- Joins a quick coupling to the spray nozzle on a drone's lance, and holds the tube that guards the nozzle.
- Datum: the coupling's end face, on the water's axis; lengths run forward.
- Coupling: female G1/4, 10 mm deep, in an end face 18 mm across.
- Nozzle: male R1/4, 9 mm long, with a 14 mm hexagon.
- Guard: 26 mm outside, with a female M18 × 1.5 thread 18 mm long; it reaches 120 mm forward from its seat.
- Water at up to 200 bar and 21 L/min; hydraulic thread sealant seals both pipe threads.
- Loads: 71 N of recoil, and a 50 N sideways knock at the guard's tip.
- Nozzles are changed on site with ordinary spanners.
- 150 a year.

All its features lie on one axis, so it is turned from 19 mm hexagon bar. The bar is stainless steel 17-4PH, bought already aged to H1150, so that it needs no heat treatment after turning.

A male G1/4 enters the coupling. After a 16 mm round neck, 20 mm of the hexagon is left for a spanner. Its front shoulder, 30 mm from the coupling, seats the guard, followed by 18 mm of M18 × 1.5. The nozzle's thread is cut inside that same stub, which keeps the piece short. It leaves a wall of about 1.5 mm between the two threads: 20 MPa × 13.2 / (2 × 1.5) gives 88 MPa. The nozzle's taper also wedges the stub open: tightened to 20 N m, with friction of 0.15 at a radius of 6.2 mm, it presses on the thread's flanks with 21.5 kN, of which sin 27.5°, or 9.9 kN, pushes outward, and 9,900 / (2π × 1.5 × 9) adds 117 MPa. A taper bears first at the mouth of a parallel thread: on two turns alone, 2.7 mm, it adds 389 MPa. Together that is 205 to 477 MPa. Brass C360 cuts more easily, but is sure of only about 170 before it yields, so a brass stub could swell, jam the guard or split under pressure. This steel yields at 725 MPa, 1.5 times the worst of it. The nozzle is stainless too, so its thread needs fresh sealant at every change, lest the two seize, and an activator under it, as such sealant sets slowly between stainless threads.

The weakest place in a knock is the relief behind the rear thread, 11.3 mm across with a 6 mm bore. There 50 N × 150 mm on 130 mm³ makes 58 MPa.

The model, in build123d:

```python
"""Nozzle adaptor, of stainless steel 17-4PH, H1150: brass would yield round the nozzle's taper."""

from math import radians, tan
from build123d import *

Z = Vector(0, 0, 1)
PITCH, FINE_PITCH = {3: 0.5, 4: 0.7, 5: 0.8, 6: 1, 8: 1.25}, {10: 1, 12: 1, 18: 1.5}
G14 = 13.16
G14_L = 9
G18 = 9.73
PIPE_PITCH = {G14: 1.337, G18: 0.907}
RELIEF = {4: (3, 1.1), 5: (3.9, 1.2), 6: (4.6, 1.5), 8: (6.3, 2), 12: (10.5, 2), G14: (11.3, 2), 18: (15.8, 2.3)}  # root and width of the groove behind a thread
WATER_BORE = 6
ADAPTOR_L = 30
ADAPTOR_NECK = 10
ADAPTOR_AF = 19
STUB = (18, 18)


def toward(at, way):
    """The place at that point whose z axis points that way."""
    return Location(Plane(at, z_dir=way))


def peg(at, way, d, length, mode=Mode.ADD):
    with Locations(toward(at, way)):
        Cylinder(d / 2, length, align=(Align.CENTER, Align.CENTER, Align.MIN), mode=mode)


def hole(at, way, d, depth):
    peg(at, way, d, depth, Mode.SUBTRACT)


def drilled(at, way, d, depth):
    """A blind hole that ends in the point of a 140 degree drill."""
    with Locations(toward(at, way)):
        add(spun([(0, 0), (d, 0), (d, depth), (0, depth + d / 2 * tan(radians(20)))]), mode=Mode.SUBTRACT)


def pitch_of(d):
    return {**PITCH, **FINE_PITCH, **PIPE_PITCH}[d]


def tapped(at, way, d, depth):
    """A blind thread, drilled two pitches deeper."""
    pitch = pitch_of(d)
    drilled(at, way, round(d - pitch, 1), depth + 2 * pitch)
    hole(at, way, d, depth)


def outline(corners, plane=Plane.XY):
    """A sketch through corners (x, y), or (x, y, radius) where they are rounded."""
    with BuildSketch(mode=Mode.PRIVATE) as sketch:
        points = [c[:2] for c in corners]
        clockwise = sum(a[0] * b[1] - a[1] * b[0] for a, b in zip(points, points[1:] + points[:1])) < 0
        Polygon(*(points[::-1] if clockwise else points), align=None)
        for x, y, radius in (c for c in corners if len(c) > 2):
            fillet(sketch.vertices().sort_by_distance((x, y, 0))[0], radius)
    return plane * sketch.sketch


def half_section(corners):
    """The sketch of a turned piece, from corners (diameter, z), or (diameter, z, chamfer)."""
    points = []
    for before, corner, after in zip(corners[-1:] + corners, corners, corners[1:] + corners[:1]):
        here = Vector(corner[0] / 2, corner[1])
        ways = [(Vector(other[0] / 2, other[1]) - here).normalized() for other in (before, after)]
        points += [here + way * corner[2] for way in ways] if len(corner) > 2 else [here]
    return outline([(p.X, p.Y) for p in points], Plane.XZ)


def screwed_end(d, tip, shoulder):
    """The corners of a male thread, from its chamfered tip to the relief at its shoulder."""
    root, width = RELIEF[d]
    groove = shoulder + width * (1 if tip > shoulder else -1)
    return [(d, tip, round(0.6 * pitch_of(d), 1)), (d, groove), (root, groove), (root, shoulder)]


def spun(corners):
    return Solid.revolve(half_section(corners).face(), 360, Axis.Z)


def hexagon(across, z0, z1):
    with BuildSketch(Plane.XY.offset(z0), mode=Mode.PRIVATE) as sketch:
        RegularPolygon(across / 2, 6, major_radius=False)
    extrude(sketch.sketch, z1 - z0)


end = ADAPTOR_L + STUB[1]
with BuildPart() as part:
    hexagon(ADAPTOR_AF, -G14_L, end)
    revolve(half_section([(WATER_BORE, -G14_L), *screwed_end(G14, -G14_L, 0), (16, 0), (16, ADAPTOR_NECK), (26, ADAPTOR_NECK), (26, ADAPTOR_L),
                          *screwed_end(STUB[0], end, ADAPTOR_L)[::-1], (WATER_BORE, end)]), mode=Mode.INTERSECT)
    tapped(Z * end, -Z, G14, G14_L + 2)

result = part.part
```
